- Turns the polar spindle of a small motorised globe.
- Datum: the pinion's lower face, on the spindle's axis.
- Driven by a gear of 28 teeth, module 1.5, 20°, profile shift -0.3, at 30 mm centres. That gear's faces lie 1 and 6 mm above the datum.
- The globe has to turn 2.33 times as far as the gear.
- Spindle: 3.98 mm, with a flat 1.5 mm from its axis, 6 mm long, centred 10.5 mm above the datum.
- A clip on the spindle ends 1.3 mm below the datum; the globe's hub begins 17.9 mm above it.
- Torque at stall: 0.08 N m. Play at the globe should stay under 1°.
- Must come off for repair.
- 50 a year.

The ratio gives 12 teeth. At 20° so few would be undercut, and a profile shift of just under 0.3 is the least that prevents it, so I use 0.3. The addendum is cut to 0.9 of the module. The mating gear's shift of -0.3 keeps the centres at 30 mm.

The tooth load is 0.08 N m / 9 mm, about 9 N, which PETG carries when printed solid. Backlash of 0.15 mm on a 9 mm radius is 0.95° at the globe, just inside the limit. The teeth are 7 mm wide against the gear's 5 mm, so 1 mm of error in height either way costs no contact.

Above the teeth a 15 mm hub, 7 mm high, takes a melted-in M3 insert and a set screw that bears on the spindle's flat, so the pinion comes off again. The insert's 4 mm hole leaves 1.5 mm of hub above and below. Bore and insert hole are drilled to size after printing.

CAD program (CadQuery, mm):

```python
"""Spin pinion. A tooth gap faces +x."""

import math
import cadquery as cq

LEAD_IN = 0.4
INSERT_D = 4
SERVO_EAR_Z = 16
SERVO_EAR_T = 2.4
SPLINE_Z = 30.5
PRESSURE_ANGLE = 20
SPIN_BEARING = (4, 9, 4, 10.3, 1, 5.6)  # F684ZZ
SPIN_MODULE = 1.5
PINION_TEETH = 12
PINION_SHIFT = 0.3
SPIN_ADDENDUM = 0.9
SPIN_BACKLASH = 0.15
SPIN_GEAR_T, PINION_T = 5, 7
PINION_HUB_D, PINION_HUB_H, PINION_HUB_FLAT, PINION_BORE = 15, 7, 7, SPIN_BEARING[0] + 0.05
DECK_Z = 7
FRAME_T = 8
SPIN_SERVO_Z = DECK_Z - FRAME_T - SERVO_EAR_Z - SERVO_EAR_T
SPIN_GEAR_Z = SPIN_SERVO_Z + SPLINE_Z
PINION_Z = SPIN_GEAR_Z - (PINION_T - SPIN_GEAR_T) / 2
PINION_SCREW_Z = PINION_Z + PINION_T + PINION_HUB_H / 2


def gear_outline(module, teeth, backlash, shift=0, addendum=1):
    """Involute spur teeth, the first on +x."""
    alpha = math.radians(PRESSURE_ANGLE)
    pitch_r = module * teeth / 2
    base_r, root_r, tip_r = pitch_r * math.cos(alpha), pitch_r + module * (shift - 1.25), pitch_r + module * (shift + addendum)
    thickness = module * (math.pi / 2 + 2 * shift * math.tan(alpha)) - backlash / 2

    def half_angle(r):
        roll = math.acos(min(base_r / r, 1))
        return thickness / (2 * pitch_r) + math.tan(alpha) - alpha - math.tan(roll) + roll

    def polar(r, angle):
        return r * math.cos(angle), r * math.sin(angle)

    radii = [root_r + (tip_r - root_r) * k / 6 for k in range(7)]
    step, root = 2 * math.pi / teeth, half_angle(root_r)
    outline = cq.Workplane("XY").moveTo(*polar(root_r, -root))
    for at in (k * step for k in range(teeth)):
        rising = [polar(r, at - half_angle(r)) for r in radii]
        falling = [polar(r, at + half_angle(r)) for r in reversed(radii)]
        outline = (
            outline.spline(rising[1:], includeCurrent=True)
            .threePointArc(polar(tip_r, at), falling[0])
            .spline(falling[1:], includeCurrent=True)
            .threePointArc(polar(root_r, at + step / 2), polar(root_r, at + step - root))
        )
    return outline.close()


gear = (
    gear_outline(SPIN_MODULE, PINION_TEETH, SPIN_BACKLASH, PINION_SHIFT, SPIN_ADDENDUM)
    .extrude(PINION_T)
    .rotate((0, 0, 0), (0, 0, 1), 180 / PINION_TEETH)
)
hub = (
    cq.Workplane("XY", origin=(0, 0, PINION_T))
    .circle(PINION_HUB_D / 2)
    .extrude(PINION_HUB_H)
    .intersect(
        cq.Workplane("XY", origin=(0, 0, PINION_T))
        .rect(PINION_HUB_D, 2 * PINION_HUB_FLAT)
        .extrude(PINION_HUB_H)
    )
)
screw_hole = (
    cq.Workplane("XZ", origin=(0, 0, PINION_SCREW_Z - PINION_Z))
    .circle(INSERT_D / 2)
    .extrude(-PINION_HUB_FLAT)
)

pinion = (
    gear.union(hub)
    .faces(">Z")
    .workplane(origin=(0, 0, 0))
    .hole(PINION_BORE)
    .faces("<Z")
    .edges("%CIRCLE")
    .edges(cq.selectors.RadiusNthSelector(0))
    .chamfer(LEAD_IN)
    .cut(screw_hole)
)

result = pinion
```
